- A helicopter's thin canopy has an air inlet in its starboard cheek. This part lines it, hides the equipment behind, lets air through and holds the canopy's nose in place.
- Datum: x aft from the masts, y to starboard, z up from the ground.
- Opening, seen from the side: its edge runs 5.4 mm inside the outline (−748, 671), (−478, 671), (−486, 850), (−640, 768), with rounded corners. The canopy curves there.
- Frame plate: outer face at y = 101.9, from x = −556 aft. M4 threads at (−540, 700) and (−502, 711).
- A battery's side stands at y = 70, from x = −655 to −545.
- At least 1,200 mm² of air passage, rearward.
- The canopy pulls with some 40 N in a hard landing.
- Taken out by hand to reach the battery's plug.
- 20 a year.

This is a deep tub with a curved lip that overhangs its walls and slots across its depth. A mould would need slides, which 20 a year can't pay for, so it is printed in ABS with a 1.6 mm wall.

The lip lies 0.6 mm over the canopy and overlaps the opening's edge by 5.4 mm all round. Two screws through the tub's floor pull it against the frame plate, and the lip then keeps the cheek from lifting. With the screws out, the whole tub comes away sideways.

The floor lies flat on the frame plate and slants inward toward the nose, from y = 102 to about 79. Beside the battery's front end it is still at y = 89, well clear. Inside, the floor meets the walls in wide fillets.

The rear wall has seven slots of 30 x 7 mm: 7 × 200 = 1,400 mm² for the air.

The part in build123d (millimetres):

```python
"""Starboard liner."""

import functools
import math
from bisect import bisect
from collections import namedtuple
from build123d import *

SHEET = 1.9
CLEAR = {3: 3.4, 4: 4.5, 5: 5.5, 6: 6.6, 8: 9, 10: 11}
Y = Vector(0, 1, 0)
HUB_Z = 1150
LEAN = 10.5
APEX = 300
GEAR_Z = HUB_Z - APEX * math.cos(math.radians(LEAN))
SPUR_M, SPUR_PINION, SPUR_WHEEL = 1.5, 32, 72
SPUR_CENTRES = SPUR_M * (SPUR_PINION + SPUR_WHEEL) / 2
ENGINE_Z = GEAR_Z + SPUR_CENTRES
ENGINE_X = 175
FLANGE_T = 6
FLANGE_R = 50
FRAME_Y = 100
CANOPY_WALL = 2
CROWN_X = ENGINE_X - FLANGE_T / 2
CROWN_POST = 90
CROWN_Z = ENGINE_Z + FLANGE_R + CROWN_POST + CANOPY_WALL
CANOPY = [(-822, 668, 686, 8, 8, 2), (-810, 630, 724, 44, 42, 2.1), (-768, 594, 782, 92, 78, 2.4), (-700, 567, 836, 132, 98, 2.7), (-590, 541, 904, 174, 120, 3.1),
          (-450, 516, 973, 212, 160, 3.6), (-300, 496, 1019, 238, 196, 4.2), (-150, 488, 1050, 254, 220, 4.8), (0, 486, 1068, 260, 228, 5.2), (CROWN_X, 500, CROWN_Z, 250, 226, 4.7),
          (300, 580, 1066, 214, 200, 3.8), (412, 690, 1045, 154, 148, 3.1), (480, 760, 1022, 110, 108, 2.8), (540, 810, 990, 76, 76, 2.6), (590, 850, 950, 44, 44, 2.4)]
INLET = [(-748, 671, 18), (-478, 671, 30), (-486, 850, 44), (-640, 768, 200)]
LINER_LIP, LINER_WALL, LINER_GAP, LINER_BLEND, LINER_SCREWS = 6, 1.6, 0.6, 8, [(-540, 700), (-502, 711)]
LINER_FLOOR = [(-780, 68), (-575, FRAME_Y + SHEET), (-440, FRAME_Y + SHEET)]  # x, y
LINER_VENTS_Z, LINER_VENT, LINER_VENT_Y = range(708, 790, 13), (30, 7), 129
Hole = namedtuple("Hole", "at along d depth kind pitch")


def plain(at, along, d, depth):
    return Hole(Vector(at), Vector(along), d, depth, "plain", 0)


def drill_depth(hole):
    return hole.depth + 2 * hole.pitch * (hole.kind == "blind")


def drilled(holes):
    """Cuts a table of holes in the part that is being built."""
    cutters = [Solid.make_cylinder(h.d / 2, h.depth, Plane(h.at, z_dir=h.along)) for h in holes]
    add(cutters, mode=Mode.SUBTRACT)
    cores = [Solid.make_cylinder((h.d - h.pitch) / 2, drill_depth(h), Plane(h.at, z_dir=h.along)) for h in holes if h.kind == "blind"]
    if cores:
        add(cores, mode=Mode.SUBTRACT)


def outline(points, plane=Plane.XY, chamfered=False):
    """A closed face through points (u, v); a third number rounds that corner, or chamfers it."""
    edges, corners = [], []
    for k, p in enumerate(points):
        here, size = Vector(*p[:2]), p[2] if len(p) > 2 else 0
        a, b = ((Vector(*points[i % len(points)][:2]) - here).normalized() for i in (k - 1, k + 1))
        half = math.radians(a.get_angle(b)) / 2
        leg = size if chamfered else size / math.tan(half)
        corners.append((here + a * leg, here + (a + b).normalized() * (size / math.sin(half) - size) if size else here, here + b * leg, size))
    for (start, middle, end, size), following in zip(corners, corners[1:] + corners[:1]):
        if size:
            edges.append(Edge.make_line(start, end) if chamfered else Edge.make_three_point_arc(start, middle, end))
        if (following[0] - end).length > 1e-6:
            edges.append(Edge.make_line(end, following[0]))
    face = Face(Wire(edges))
    return (face if face.normal_at().Z > 0 else -face).moved(plane.location)


def row_at(rows, x):
    """The row at x, on curves that pass through the given rows and never overshoot them."""
    def rate(i):
        return [(v - u) / (rows[i + 1][0] - rows[i][0]) for u, v in zip(rows[i], rows[i + 1])]

    def slope(i):
        if i in (0, len(rows) - 1):
            return rate(min(i, len(rows) - 2))
        return [2 * p * q / (p + q) if p * q > 0 else 0 for p, q in zip(rate(i - 1), rate(i))]

    k = min(max(bisect([r[0] for r in rows], x) - 1, 0), len(rows) - 2)
    h = rows[k + 1][0] - rows[k][0]
    t = (x - rows[k][0]) / h
    return [(1 + 2 * t) * (1 - t) ** 2 * a + t * (1 - t) ** 2 * h * p + t * t * (3 - 2 * t) * b + t * t * (t - 1) * h * q
            for a, b, p, q in zip(rows[k], rows[k + 1], slope(k), slope(k + 1))]


def squircle(turn, fullness):
    s, c = math.sin(turn), math.cos(turn)
    r = (abs(s) ** fullness + abs(c) ** fullness) ** (-1 / fullness)
    return r * s, r * c


def canopy_point(x, turn):
    """The canopy, from the crown (turn 0) down its starboard side."""
    _, z0, z1, top, low, fullness = row_at(CANOPY, x)
    u, v = squircle(turn, fullness)
    return Vector(x, u * (low + (top - low) * (v + 1) / 2), (z0 + z1) / 2 + v * (z1 - z0) / 2)


def inward(point, x, turn):
    turn = min(max(turn, 0.002), math.pi - 0.002)
    return (point(x, turn + 0.001) - point(x, turn - 0.001)).cross(point(x + 0.5, turn) - point(x - 0.5, turn)).normalized()


def stations(rows, step):
    """Places of sections, evenly spaced along the skin."""
    xs = list(range(rows[0][0], rows[-1][0] + 1))
    sizes, run = [row_at(rows, x)[1:5] for x in xs], [0]
    for a, b in zip(sizes, sizes[1:]):
        run.append(run[-1] + math.hypot(1, max(abs(u - v) for u, v in zip(a, b))))
    count = round(run[-1] / step)
    spots = [(bisect(run, s := run[-1] * k / count) - 1, s) for k in range(1, count)]
    return [xs[0], *(xs[i] + (s - run[i]) / (run[i + 1] - run[i]) for i, s in spots), xs[-1]]


@functools.cache
def canopy_form(wall, step=36, count=28):
    """The solid under the canopy's outer face, or under a face that lies so far inside it; a negative wall puts that face outside."""
    xs, rings = stations(CANOPY, step), []
    for x in xs:
        side = []
        for k in range(count + 1):
            shift = inward(canopy_point, x, math.pi * k / count) * wall
            if x in (xs[0], xs[-1]):
                shift = Vector(wall * (x == xs[0]), shift.Y, shift.Z)
            side.append(canopy_point(x, math.pi * k / count) + shift)
        points = side[:0:-1] + [Vector(p.X, -p.Y, p.Z) for p in side[:-1]]
        rings.append(Wire([Edge.make_spline(points, periodic=True, parameters=list(range(2 * count + 1)))]))
    return Solid.make_loft(rings)


def inlet(inset):
    """The cheek's air inlet, seen from the side."""
    face = outline(INLET)
    return (Face(face.outer_wire().offset_2d(-inset)) if inset else face).moved(Plane.XZ.location)


def liner_tub(inset, lift):
    """The recess in the starboard cheek, so far inside the inlet's outline and so far over the back of its floor."""
    front, knee, back = ((x, y + lift) for x, y in LINER_FLOOR)
    with BuildPart(mode=Mode.PRIVATE) as tub:
        extrude(inlet(inset), amount=300, dir=Y)
        extrude(outline([front, (*knee, 200), back, (back[0], 280), (front[0], 280)]), amount=HUB_Z, mode=Mode.INTERSECT)
        floor = Compound([f for f in tub.faces() if f.normal_at().Y < -0.5])
        fillet([e for e in floor.edges() if abs((e % 0.5).Z) < 0.999 or e.length < 1], LINER_BLEND - lift)
    return tub.part


@functools.cache
def inlet_liner():
    """A tub that is screwed to the side frame. Its lip holds the canopy's cheek, and the air passes the slots in its rear wall."""
    with BuildPart(mode=Mode.PRIVATE) as liner:
        extrude(inlet(0).moved(Pos(0, LINER_FLOOR[0][1])), amount=200, dir=Y)
        add(canopy_form(-LINER_GAP), mode=Mode.SUBTRACT)
        add(liner_tub(LINER_LIP, 0))
        add(canopy_form(-LINER_GAP - LINER_WALL), mode=Mode.INTERSECT)
        add(liner_tub(LINER_LIP + LINER_WALL, LINER_WALL), mode=Mode.SUBTRACT)
        with BuildSketch(Plane.YZ.offset(INLET[1][0])):
            with Locations(*[(LINER_VENT_Y, z) for z in LINER_VENTS_Z]):
                SlotOverall(*LINER_VENT)
        extrude(amount=-50, mode=Mode.SUBTRACT)
        drilled([plain((x, FRAME_Y, z), Y, CLEAR[4], 10) for x, z in LINER_SCREWS])
    return liner.part


with BuildPart() as liner:
    add(inlet_liner())

result = liner.part
```
